Chassis for a six-legged walking toy. Millimetres from the crown gear's axis and the floor, x forward, y left.

- Gears run at z 14.2: 2.78 bores at (-13.9, ±7.2), (1.5, ±10.3), (16.6, ±9.1); 2.08 bores at (-5.9, ±7.2), (9, ±9.1), (-8.25, -1.6).
- 1.0 axles: (0, 0), gear on z 16.8; (-5.55, 1.55), on 14.8.
- 1.2 guide pins 6.3 outboard of the end cranks, 6.6 of the middle pair, loaded with 2.6 N; leg roots slide over them, undersides at z 17.8.
- Motor 6 × 14 along x from 6.7, axis z 17.4; switch 8.5 × 3.7, pins at x -19.7, its 2 × 1.5 lever out of the tail with 2 travel.
- Frame from z 17.6 up, its 2.8 screw bosses from 16.2, belly from 13 down, 1.4 screws at (25.1, 0), (-20.7, ±6.15). Gear cover on z 20.8, screws at (5.4, ±4.1).
- Contacts below, 1.5 holes at y -9, x -13.8, -6.8, -2.6, 5.4, 9.6, 17.6.

Cranks are timed at assembly; leads run underneath. Indoor use, 300,000 a year.

Every gear centre depends on this piece, so I make it one moulding, in clear ABS, with all posts drawn from the same side.

The posts are 2.7 and 2.0 mm, which leaves the bores 0.08 mm of play. Each has a 0.3 mm fillet at its root. The gears run on raised rings that start outside the fillets, 0.2 mm above the floor.

The guide pins are pressed 3.9 mm deep into 3 mm bosses: 2.6 N over 1.2 × 3.9 mm is 0.6 MPa on average. The leg pushes about 1.1 mm above the boss, which makes it about 3 MPa at the hole's mouth; ABS bears that. The boss tops are crowned sills that the leg roots slide on. The leg windows in the side wall are open at the top, so they need no side core.

Two saddles and two end ribs locate the motor, and two more ribs take a push on the switch. Underneath, 1.4 mm pegs pass through the contacts and are staked to 2.2 mm heads. A 1 mm hole beside each crank post takes a timing pin. On the right, the middle and front holes open onto the contacts, so the pins must reach no more than 1.2 mm into the deck, or they bend them. Lead slots and three hooks complete it.

The model, in build123d:

```python
"""Deck."""

import math
from build123d import *

PLATE = 1.0
DRAFT = 1
DECK_Z = 13.0  # belly against deck
FLOOR_Z = DECK_Z + PLATE
GEAR_Z = 14.2
GEAR_WIDTH = 2.9
GEAR_TOP = GEAR_Z + GEAR_WIDTH
EYE_Z = GEAR_TOP + 0.3  # the legs' eyes lie on the cranks' bosses
SEAM_Z = 17.6  # deck against frame
ROOT_Z = 17.9  # underside of the leg roots, beyond their ramps
WINDOW_Z, LINTEL_Z = 17.1, 20.4  # the legs' windows
COVER_Z = 20.8  # underside of the gear cover's spine, over motor, crown and board
CRANK = (0.4, 20, 0.5)
REAR_IDLER = (0.4, 18, 0.5)
FRONT_IDLER = (0.4, 16, 0.5)
PINION = (0.4, 9, 0.2)  # on the transfer gear
REVERSER = (0.4, 11, 0.2)
TRANSFER_WHEEL = (0.3, 28, -0.1)
CROWN_PINION = (0.3, 10, 0.25)
IDLER_TOP = 16.8
PINION_Z = 14.8  # the transfer gear stands on a pedestal
CRANK_POST_D, POST_D, POST_ROOT_R, POST_LEAD_IN = 2.7, 2.0, 0.3, 0.15
CRANK_PAD, IDLER_PAD = (3.5, 7.0), (2.7, 3.7)  # rings that the gears run on, clear of the posts' fillets
AXLE_D, AXLE_POINT, KNURL_GRIP = 1.0, 0.1, 0.01  # axles and guide pins are knurled where they stand in the deck
PEDESTAL_D = 2.4
THROW, PIN_LAG = 2.5, 1.3  # the crank pin stands so many degrees behind a tooth, which sets left and right half a turn apart
TIMING_HOLE = 1.0  # in each crank, and under it in the deck: a pin through both holds the crank until the idlers are in
SIDES = {"right": -1, "left": 1}
CRANK_AT = {"rear": (-13.9, 7.2), "middle": (1.5, 10.3), "front": (16.6, 9.1)}
IDLER_AT = {"rear": (-5.9, 7.2), "front": (9.0, 9.1)}
TRANSFER_AT = (-5.55, 1.55)
REVERSER_AT = (-8.25, -1.6)  # on the right side only
GUIDE_OUT = {"rear": 6.3, "middle": 6.6, "front": 6.3}  # guide pin, outboard of its crank
GUIDE_D, GUIDE_Z, GUIDE_LENGTH, GUIDE_BOSS_R = 1.2, 13.7, 6, 1.5  # each stands 3.9 deep in a boss of full height
AXLES = {"Crown axle": ((0, 0), 15.4, 6, IDLER_TOP),  # place, foot, length, top of its pedestal
         "Transfer axle": (TRANSFER_AT, 13.4, 8, PINION_Z)}
PHASE = 155  # of the left rear crank's pin
TIMING = {(side, row): way * (PHASE + 180 * ((side == "right") != (row == "middle"))) for side, way in SIDES.items() for row in CRANK_AT}
OUTLINE = [(27.9, 0), (27.2, 3.1), (25.4, 8.0), (23.2, 9.9), (22.2, 14.1), (20.6, 15.2), (12.8, 17.2), (10.8, 14.2),
           (7.8, 14.2), (6.1, 17.7), (-2.8, 17.5), (-3.9, 13.7), (-6.8, 13.1), (-8.4, 16.1), (-19.8, 11.3),
           (-20.1, 9.1), (-26.1, 7.0), (-24.4, 3.8)]
UNDERCUTS, UNDERCUT_SLOPE = [(-22, -6.8, 13.2), (-5, 9.3, 15.4), (9.3, 24, 14.2)], 40  # each bay's underside: from x, to x, outside y
WINDOWS = {"rear": (-18.3, -9.6), "middle": (-2.0, 5.1), "front": (13.2, 20.3)}
SHOE, SHOE_R, TRACK_PLAY = (3.6, 2.0), 2.5, 0.12
SCREWS_AT = [(25.1, 0), (-20.7, 6.15), (-20.7, -6.15)]
PILOT = 1.05
CLEAR_HOLE = 1.6
BOSS_D, DECK_BOSS_D, BOSS_Z = 2.8, 3.5, 16.2  # the frame's bosses reach down into the deck and locate it
ROOT_THICK = 1.9
RAMP_FROM, RAMP_TO = 2.4, 9.2  # the root climbs from its eye, so that the foot rises 2.3 mm as the leg slides out for its return
RAMP = (ROOT_Z - EYE_Z) / (RAMP_TO - RAMP_FROM)
PIVOT_Z = EYE_Z + ROOT_THICK / 2 - RAMP * RAMP_FROM  # where the ramp's middle line meets the pin
MOTOR_D, MOTOR_LENGTH, MOTOR_X, MOTOR_Z = 6, 14, 6.7, 17.4
SADDLES_X, SADDLE_HALF = (8.4, 19.0), 4.0
STOP_GAP = 0.1  # from motor, switch or gear cover to the rib or peg that stops it
COVER_SCREWS_AT, COVER_SCREW = [(5.4, 4.1), (5.4, -4.1)], (1.4, 5)
SLIDE_SWITCH_W = 3.7  # body width
SLIDE_SWITCH_H = 3.5  # body height, along the lever
SLIDE_SWITCH_LEVER_X = 2  # lever size along the travel
SLIDE_SWITCH_LEVER_Y = 1.5  # lever size across
SLIDE_SWITCH_TRAVEL = 2  # travel from one position to the next
SWITCH_X, SWITCH_Z = -19.7, FLOOR_Z + SLIDE_SWITCH_W / 2  # the face with the pins; the lever points out of the tail
SWITCH_STOP, SWITCH_STOP_Y = (1.6, 1.0, 1.4), 3.7  # two ribs take a finger's push on the lever
NOSE_SLOT, TAIL_SLOT, LEAD_SLOT = (22.4, 2.9), (-18.35, 2.5), (2.3, 1.3)
HOOKS_X, HOOK_Y, HOOK_Z = (11.9, -3.3, -9.1), 8.0, 12.0  # face of the stem, top of the arm
HOOK_WIDTH, HOOK_REACH, HOOK_THICK = 1.2, 1.7, 0.95
CELLS_X = (-10.8, 1.4, 13.6)
POLARITY = (4.0, 0.8, 0.08)  # a plus in the door under each cell and a minus in the deck over it, as toy standards ask
STRIP = 0.12
STRIP_Y, STRIP_WIDTH = -9.0, 2.4
STRIP_PEG_D = 1.4
STRIP_PEG_X = 4.0
PLUS_PEG_X = -3.0
STAKE_D, STAKE = 2.2, 0.35  # the pegs' heads, formed hot over the strips
STRIP_STOP_D, STRIP_STOP_LENGTH = 1.0, 0.5  # a second peg keeps each terminal from turning
LEAF_X = 2.7
SOLDER_TAG = 7.0  # from the cell's centre to the end of the minus terminal
UP = (Align.CENTER, Align.CENTER, Align.MIN)
DOWN = (Align.CENTER, Align.CENTER, Align.MAX)


def whole(half):
    """A left half from nose to tail and its mirror image, counter-clockwise."""
    return [*half, *[(x, -y) for x, y in reversed(half) if y]]


def both(x, y):
    return [(x, -y), (x, y)]


def plate(x, y, length, width):
    """The corners of a rectangle about x, y."""
    return [(x + i * length / 2, y + j * width / 2) for i, j in ((1, -1), (1, 1), (-1, 1), (-1, -1))]


def inset(points, by):
    """A counter-clockwise polygon with each side moved inward."""
    moved = []
    for a, b, c in zip(points[-1:] + points[:-1], points, points[1:] + points[:1]):
        first, second = (Vector(p[1] - q[1], q[0] - p[0]).normalized() for p, q in ((a, b), (b, c)))
        corner = Vector(b) + (first + second) * (by / (1 + first.dot(second)))
        moved.append((corner.X, corner.Y))
    return moved


def section(points, z=None):
    return Face(Wire.make_polygon([p if z is None else (*p, z) for p in points]))


def drafted(points, start, end):
    """A prism that narrows from start to end."""
    narrow = inset(points, abs(end - start) * math.tan(math.radians(DRAFT)))
    return Solid.make_loft([section(points, start).wire(), section(narrow, end).wire()], ruled=True)


def post(d, start, end):
    """A round post that is d across at its end and widens toward its start."""
    height = abs(end - start)
    plane = Plane((0, 0, start), z_dir=(0, 0, end - start))
    return Solid.make_cone(d / 2 + height * math.tan(math.radians(0.6)), d / 2, height, plane)


def windows(bottom, top):
    return [Solid.make_box(x1 - x0, 9.5, top - bottom, Plane((x0, side * 15.2 - 4.75, bottom)))
            for x0, x1 in WINDOWS.values() for side in SIDES.values()]


def guide_at(side, row):
    x, y = CRANK_AT[row]
    return x, SIDES[side] * (y + GUIDE_OUT[row])


def crowned(crest, back_z):
    """A bar along x from back_z to a round face, whose crest lies at this height."""
    way, half = math.copysign(1, crest - back_z), GUIDE_BOSS_R + 0.1
    edge = crest - way * (SHOE_R - math.sqrt(SHOE_R**2 - half**2))
    with BuildPart(mode=Mode.PRIVATE) as bar:
        with BuildSketch(Plane.YZ):
            with BuildLine():
                ThreePointArc((-half, edge), (0, crest), (half, edge))
                Polyline((half, edge), (half, back_z), (-half, back_z), (-half, edge))
            make_face()
        extrude(amount=SHOE[0], both=True)
    return bar.part


def boss_tie(x, y, start, end, width):
    """A rib from a screw's boss to the nearest wall."""
    corners = plate(x, y + math.copysign(1.7, y), width, 3.4) if y else plate(x + 1.7, 0, 3.4, width)
    return drafted(corners, start, end)


def strip_pegs():
    return [(CELLS_X[0] + PLUS_PEG_X, STRIP_Y), *[(x + STRIP_PEG_X, STRIP_Y) for x in CELLS_X], *[(x - STRIP_PEG_X, STRIP_Y) for x in CELLS_X[1:]]]


def strip_stops():
    """Behind the plus terminal's tongue, and in front of the minus terminal's tag."""
    aside = (STRIP_WIDTH + STRIP_STOP_D + 0.1) / 2
    return [(CELLS_X[0], STRIP_Y - aside), (CELLS_X[2] + SOLDER_TAG - STRIP_STOP_D / 2, STRIP_Y + aside)]


def motor_room(play, rise=0.0):
    return Solid.make_cylinder(MOTOR_D / 2 + play, MOTOR_LENGTH, Plane((MOTOR_X, 0, MOTOR_Z + rise), z_dir=(1, 0, 0)))


def undercuts(wall=0.0):
    """What the sloping undersides of the leg bays take away."""
    slope = math.radians(UNDERCUT_SLOPE)
    rows = [(-1 / math.tan(slope), DECK_Z - 1), (8, DECK_Z - 1), (8, DECK_Z + 8 * math.tan(slope))]
    return [Solid.extrude(section([(x0, side * (y - wall / math.sin(slope) + out), z) for out, z in rows]), (x1 - x0, 0, 0))
            for x0, x1, y in UNDERCUTS for side in SIDES.values()]


def deck_room(share=1.0):
    """The room in the deck (1), or a body that ends part of the way through its wall."""
    wall = PLATE * share
    return drafted(inset(whole(OUTLINE), wall), SEAM_Z, DECK_Z + wall).cut(*undercuts(wall))


def lever_slot():
    width = SLIDE_SWITCH_LEVER_X + SLIDE_SWITCH_TRAVEL + 1
    return Solid.make_box(2, width, 3.5, Plane((SWITCH_X - SLIDE_SWITCH_H - 1.5, -width / 2, SWITCH_Z - SLIDE_SWITCH_LEVER_Y / 2 - 0.5)))


def gear_post(d, top, pad):
    """A post with a fillet at its root and a lead-in, and round it the ring that its gear runs on."""
    with BuildPart(mode=Mode.PRIVATE) as seat:
        with Locations((0, 0, FLOOR_Z)):
            Cylinder(pad[1] / 2, GEAR_Z - FLOOR_Z, align=UP)
            Cylinder(pad[0] / 2, GEAR_Z - FLOOR_Z, align=UP, mode=Mode.SUBTRACT)
            Cylinder(pad[1] / 2, PLATE / 2, align=DOWN)
            Cylinder(d / 2, top - FLOOR_Z, align=UP)
        fillet(seat.edges().filter_by(GeomType.CIRCLE).group_by(SortBy.RADIUS)[0].sort_by(Axis.Z)[0], POST_ROOT_R)
        chamfer(seat.edges().sort_by(Axis.Z)[-1], POST_LEAD_IN)
    return seat.part


def hook_windows():
    """Over each hook's arm, for the core that forms it."""
    return [drafted(plate(x, HOOK_Y + HOOK_REACH / 2 + 0.05, HOOK_WIDTH + 0.3, HOOK_REACH + 0.2), FLOOR_Z, HOOK_Z) for x in HOOKS_X]


def moulded_deck():
    """The deck before the contacts' pegs are staked."""
    guides = [(guide_at(*leg), GUIDE_D, GUIDE_Z) for leg in TIMING]
    axles = [(at, AXLE_D, foot) for at, foot, _, _ in AXLES.values()]
    with BuildPart() as deck:
        add(drafted(whole(OUTLINE), SEAM_Z, DECK_Z))
        add([deck_room(), *undercuts(), lever_slot(), *windows(WINDOW_Z, SEAM_Z)], mode=Mode.SUBTRACT)
        for side, row in TIMING:
            place, sill = Pos(guide_at(side, row)), track_z(row) - ROOT_THICK / 2 - TRACK_PLAY
            add(place * post(2 * GUIDE_BOSS_R - 0.1, WINDOW_Z, DECK_Z))
            add(place * (post(2 * GUIDE_BOSS_R, DECK_Z, sill) & crowned(sill, DECK_Z)) & (deck_room(0.5) + windows(WINDOW_Z, LINTEL_Z)))
        with Locations(*[at for x, y in CRANK_AT.values() for at in both(x, y)]):
            add(gear_post(CRANK_POST_D, GEAR_TOP, CRANK_PAD))
        with Locations(REVERSER_AT, *[at for x, y in IDLER_AT.values() for at in both(x, y)]):
            add(gear_post(POST_D, IDLER_TOP, IDLER_PAD))
        for at, _, _, top in AXLES.values():
            add(Pos(at) * post(PEDESTAL_D, FLOOR_Z, top))
        for at in SCREWS_AT:
            add(Pos(at) * post(DECK_BOSS_D, FLOOR_Z, BOSS_Z))
            add(boss_tie(*at, FLOOR_Z, BOSS_Z, DECK_BOSS_D - 0.5) & deck_room(0.5))
        with Locations(*COVER_SCREWS_AT):
            add(post(BOSS_D, FLOOR_Z, COVER_Z))
        # Saddles and end stops of the motor, and the stops in front of the switch
        with BuildPart(mode=Mode.PRIVATE) as cradle:
            for x in SADDLES_X:
                add(drafted(plate(x, 0, PLATE, 2 * SADDLE_HALF), FLOOR_Z, MOTOR_Z))
            for x in (MOTOR_X - STOP_GAP - PLATE / 2, MOTOR_X + MOTOR_LENGTH + STOP_GAP + PLATE / 2):
                add(drafted(plate(x, 0, PLATE, 3), FLOOR_Z, MOTOR_Z - 1.7))
            add(motor_room(0.05, rise=0.05), mode=Mode.SUBTRACT)
        add(cradle.part)
        for x, y in both(SWITCH_X + STOP_GAP + SWITCH_STOP[0] / 2, SWITCH_STOP_Y):
            add(drafted(plate(x, y, *SWITCH_STOP[:2]), FLOOR_Z, FLOOR_Z + SWITCH_STOP[2]))
        # Underneath: pegs for the contacts, hooks for the leads, and the minus signs
        with Locations(*[(*at, DECK_Z) for at in strip_pegs()]):
            Cylinder(STRIP_PEG_D / 2, STRIP + STAKE * (STAKE_D / STRIP_PEG_D) ** 2, align=DOWN)
        with Locations(*strip_stops()):
            add(post(STRIP_STOP_D, DECK_Z, DECK_Z - STRIP_STOP_LENGTH))
        for x in HOOKS_X:
            add(drafted(plate(x, HOOK_Y + (HOOK_REACH - HOOK_THICK) / 2, HOOK_WIDTH, HOOK_REACH + HOOK_THICK), DECK_Z, HOOK_Z - HOOK_THICK))
        add(hook_windows(), mode=Mode.SUBTRACT)
        with Locations(*[(x - LEAF_X / 2, 0, DECK_Z) for x in CELLS_X]):
            Box(*POLARITY, align=UP, mode=Mode.SUBTRACT)
        # Holes
        with Locations(*SCREWS_AT):
            add(post(CLEAR_HOLE, SEAM_Z, DECK_Z), mode=Mode.SUBTRACT)
        with Locations(*COVER_SCREWS_AT):
            add(post(PILOT, COVER_Z, COVER_Z - COVER_SCREW[1] - 0.2), mode=Mode.SUBTRACT)
        for at, d, foot in guides + axles:
            with Locations((*at, foot)):
                Cylinder((d - KNURL_GRIP) / 2, GUIDE_LENGTH, align=UP, mode=Mode.SUBTRACT)
        with Locations(*[(*at, top) for at, _, _, top in AXLES.values()]):
            Cone(AXLE_D / 2 - AXLE_POINT, AXLE_D / 2 + AXLE_POINT, 2 * AXLE_POINT, align=DOWN, mode=Mode.SUBTRACT)
        with Locations(*[gear_place(f"{side} {row} crank") * Pos(-THROW, 0, GEAR_Z) for side, row in TIMING]):
            Cylinder(TIMING_HOLE / 2, GEAR_Z - DECK_Z, align=DOWN, mode=Mode.SUBTRACT)
        with Locations((*NOSE_SLOT, DECK_Z), (*TAIL_SLOT, DECK_Z)):
            Box(*LEAD_SLOT, PLATE, align=UP, mode=Mode.SUBTRACT)
    return deck.part


def meshed(gear, mate, at, near=0):
    """A mate (module, teeth, shift) at its place, turned into mesh with a gear (place, teeth, angle), nearest to an angle."""
    centre, teeth, angle = gear
    line, pitch = math.degrees(math.atan2(at[1] - centre[1], at[0] - centre[0])), 360 / mate[1]
    turn = line + 180 + (180 - teeth * (angle - line)) / mate[1]
    return at, mate[1], turn + pitch * round((near - turn) / pitch)


def train():
    """Place, teeth and angle of each gear, from the left rear crank on."""
    def on(side, at):
        return at[0], SIDES[side] * at[1]

    def crank(side, row, mate):
        return meshed(gears[f"{side} {mate} idler"], CRANK, on(side, CRANK_AT[row]), TIMING[side, row] + PIN_LAG)

    gears = {"left rear crank": (CRANK_AT["rear"], CRANK[1], PHASE + PIN_LAG)}
    gears["left rear idler"] = meshed(gears["left rear crank"], REAR_IDLER, IDLER_AT["rear"])
    gears["transfer"] = meshed(gears["left rear idler"], PINION, TRANSFER_AT)
    gears["crown"] = meshed((TRANSFER_AT, TRANSFER_WHEEL[1], gears["transfer"][2]), CROWN_PINION, (0, 0))
    gears["reverser"] = meshed(gears["transfer"], REVERSER, REVERSER_AT)
    gears["right rear idler"] = meshed(gears["reverser"], REAR_IDLER, on("right", IDLER_AT["rear"]))
    gears["right rear crank"] = crank("right", "rear", "rear")
    for side in SIDES:
        gears[f"{side} middle crank"] = crank(side, "middle", "rear")
        gears[f"{side} front idler"] = meshed(gears[f"{side} middle crank"], FRONT_IDLER, on(side, IDLER_AT["front"]))
        gears[f"{side} front crank"] = crank(side, "front", "front")
    return gears


GEARS = train()


def gear_place(name):
    at, _, angle = GEARS[name]
    return Location((*at, 0), (0, 0, angle - (PIN_LAG if name.endswith("crank") else 0)))


def pin_at(side, row):
    return (gear_place(f"{side} {row} crank") * Pos(THROW, 0)).position


def to_guide(side, row):
    return Vector(guide_at(side, row)) - pin_at(side, row)


def track_z(row):
    """Height of a leg root's middle at its guide pin, midway between the sill and the frame above: here the legs of the tripod that stands are level."""
    return PIVOT_Z + RAMP * max(to_guide(side, row).length for side in SIDES)


with BuildPart() as deck:
    add(moulded_deck())
    with Locations(*[(*at, DECK_Z - STRIP) for at in strip_pegs()]):
        Cylinder(STRIP_PEG_D / 2, PLATE, align=DOWN, mode=Mode.SUBTRACT)
        Cylinder(STAKE_D / 2, STAKE, align=DOWN)

result = deck.part
```
